Two places in a robot's wrist need a small shaft, and one design should serve both: 2,000 a year. Measure from the point where the two shaft axes cross.

Each shaft carries a mitre gear with a 6 mm bore; its front face is at 6.6, which the shaft mustn't pass, its set screw is at 16, and its shimmed back rests at 19. Two 8 x 16 x 5 ball bearings stand at 21.5 to 26.5 and 35.5 to 40.5. In one place a lip seal for 8 mm runs at 42 to 46.

At 48.5 the first shaft takes a belt pulley, 8 wide with a 6 mm bore and a set screw. The second takes a reducer's input hub there, also 6 mm, with a flat in its bore. The hub's end web begins at 56.7, and an M3 screw through it must pull the hub tight.

Expect 0.5 N m, about 80 N of belt pull at 52.5, and 4,200 rpm in grease.

The shaft steps up from both ends to a 9.6 collar in the middle. The bearings' inner rings press onto 8 mm journals against either side of that collar, which fixes the shaft lengthwise. The 6 mm ends leave shoulders at 19 and 48.5 for the gear's shim and for the pulley or hub.

Belt pull bends it most at the outer bearing: 80 x 14.5 = 1,160 N mm, or 23 MPa in an 8 mm shaft. Strength is no problem; wear is. Tempered 42CrMo4 resists the set screws' points and the seal's lip.

I turn it from bar in collets and grind the journals to 8.009, a light press in the bearings. The outer one runs on past its bearing, so the seal gets a ground surface too.

Two flats, 0.5 deep, take the set screws, and the outer one also drives the hub. The shaft ends at 56.4, 0.3 short of the hub's web, so the M3 end screw pulls the hub onto its shoulder and not onto the shaft's end.

The part in build123d (millimetres):

```python
"""Bevel shaft."""

import math
from functools import cache
from typing import NamedTuple
from build123d import *

LEAD = 0.5  # lead-in chamfer of seats and spigots
PLAY = 0.02  # off the diameter of a spigot
PITCH = {3: 0.5, 4: 0.7, 5: 0.8, 6: 1, 8: 1.25, 10: 1, 12: 1.75, 20: 1.5}  # M10 and M20 are fine
SUNK_HEAD = 6.72  # ISO 10642 M3
POINT = 140  # drill point
DOWN = (0, 0, -1)
CUT = Mode.SUBTRACT
ON_FLOOR = (Align.CENTER, Align.CENTER, Align.MIN)


def outline(plane, points):
    """A polygon; a corner (u, v, r) is rounded."""
    with BuildSketch(plane) as sketch:
        with BuildLine():
            Polyline(*[p[:2] for p in points], close=True)
        make_face()
        for u, v, r in (p for p in points if len(p) == 3):
            fillet(sketch.vertices().sort_by_distance((u, v, 0))[0], r)
    return sketch.sketch


def spin(profile, frame=Location(), mode=Mode.ADD):
    """Revolves a half section (r, z) about the frame's Z."""
    revolve(outline(Plane(frame * Location(Plane.XZ)), profile), Axis(frame), mode=mode)


class Holes(NamedTuple):
    """Like holes. kind: drill (clearance), sink (countersunk), tap, ream, seat (flat floor) or bore (a fit, with its lead-in)."""

    name: str
    kind: str
    at: list
    way: tuple
    d: float
    depth: float
    through: bool = False
    island: float = 0  # what a seat leaves standing in its middle
    point: float = POINT

    @property
    def core(self):
        """Diameter and full depth of the drill that goes before a tap or reamer."""
        if self.kind == "tap":
            return round((self.d - PITCH[self.d]) * 20 + 0.01) / 20, self.depth + min(3 * PITCH[self.d], 3)
        return self.d - 0.2, self.depth + 1

    @property
    def floors(self):
        return [tuple(Vector(p) + Vector(self.way) * self.depth) for p in self.at]

    @property
    def section(self):
        r = self.d / 2
        if self.island:
            return [(self.island / 2, 0), (r, 0), (r, self.depth), (self.island / 2, self.depth)]
        lead = {"bore": LEAD, "sink": SUNK_HEAD / 2 - r}.get(self.kind)
        mouth = [(r + lead, 0), (r, lead)] if lead else [(r, 0)]
        end = [(0, self.depth)]
        if self.kind in ("tap", "ream") and not self.through:
            d, depth = self.core
            end = [(d / 2, self.depth), (d / 2, depth), (0, depth + d / 2 / math.tan(math.radians(POINT / 2)))]
        if self.kind == "drill" and not self.through:
            end = [(0, self.depth + r / math.tan(math.radians(self.point / 2)))]
        return [(0, 0), *mouth, (r, self.depth), *end]


def machine(*groups):
    """Cuts the holes from the piece that is being built."""
    tools = []
    for holes in groups:
        tool = Solid.revolve(outline(Plane.XZ, holes.section).face(), 360, Axis.Z)
        tools += [Plane(p, z_dir=holes.way) * tool for p in holes.at]
    if tools:
        add(tools, mode=CUT)


class Motor(NamedTuple):
    """Its origin is the middle of the flange face, the shaft points along Z and the sockets stand on the X side."""

    square: float
    length: float
    flange: float
    pilot: float
    pilot_h: float
    circle: float
    screw: int
    ears: int
    shaft: float
    shaft_l: float
    socket: float


MOTOR_50 = Motor(40, 92, 5, 30, 2.5, 46, 4, 2, 6, 14, 3.5)
FLAT = 0.5  # depth of the flats on small shafts
SHAFT_END = 56.4
SHAFT_SHOULDER = 48.5  # carries the pulley or the wave generator
SMALL_BEARING, SMALL_BEARINGS_AT = (8, 16, 5), (21.5, 35.5)  # 688
BEVEL_TOE = 6.6
BEVEL_END = 19
BEVEL_SCREW_Z = 16


def spigot(d, z, way):
    """The chamfered end of a shaft at z; way is 1 at the lower end and -1 at the upper."""
    return [(d / 2 - LEAD, z), (d / 2, z + way * LEAD)][::way]


def mouth(d, z, way):
    return [(d / 2 + LEAD, z), (d / 2, z + way * LEAD)][::way]


STUB, JOURNAL, COLLAR = MOTOR_50.shaft - PLAY, SMALL_BEARING[0] + 0.009, 9.6  # the journals are m5
BEVEL_SHAFT = [*spigot(STUB, BEVEL_TOE + 1, 1), (STUB / 2, BEVEL_END), *spigot(JOURNAL, BEVEL_END, 1), (JOURNAL / 2, SMALL_BEARINGS_AT[0] + SMALL_BEARING[2]), (COLLAR / 2, SMALL_BEARINGS_AT[0] + SMALL_BEARING[2]),
               (COLLAR / 2, SMALL_BEARINGS_AT[1]), (JOURNAL / 2, SMALL_BEARINGS_AT[1]), *spigot(JOURNAL, SHAFT_SHOULDER, -1), (STUB / 2, SHAFT_SHOULDER), *spigot(STUB, SHAFT_END, -1)]
SHAFT_FLATS = [(BEVEL_SCREW_Z - 2.5, BEVEL_SCREW_Z + 2.5), (SHAFT_SHOULDER, SHAFT_END + 1)]
SHAFT_THREAD = Holes("end screw", "tap", [(0, 0, SHAFT_END)], DOWN, 3, 7.5)


def flat(d, z0, z1, angle=0):
    """Mills a flat on the X side of a shaft."""
    with Locations(Rot(0, 0, angle) * Pos(d / 2 - FLAT + d / 2, 0, z0)):
        Box(d, d, z1 - z0, align=ON_FLOOR, mode=CUT)


@cache
def make_bevel_shaft():
    with BuildPart() as shaft:
        spin([(0, BEVEL_TOE + 1), *BEVEL_SHAFT, (0, SHAFT_END)])
        for z0, z1 in SHAFT_FLATS:
            flat(MOTOR_50.shaft, z0, z1)
        machine(SHAFT_THREAD)
    return shaft.part


result = make_bevel_shaft()
```
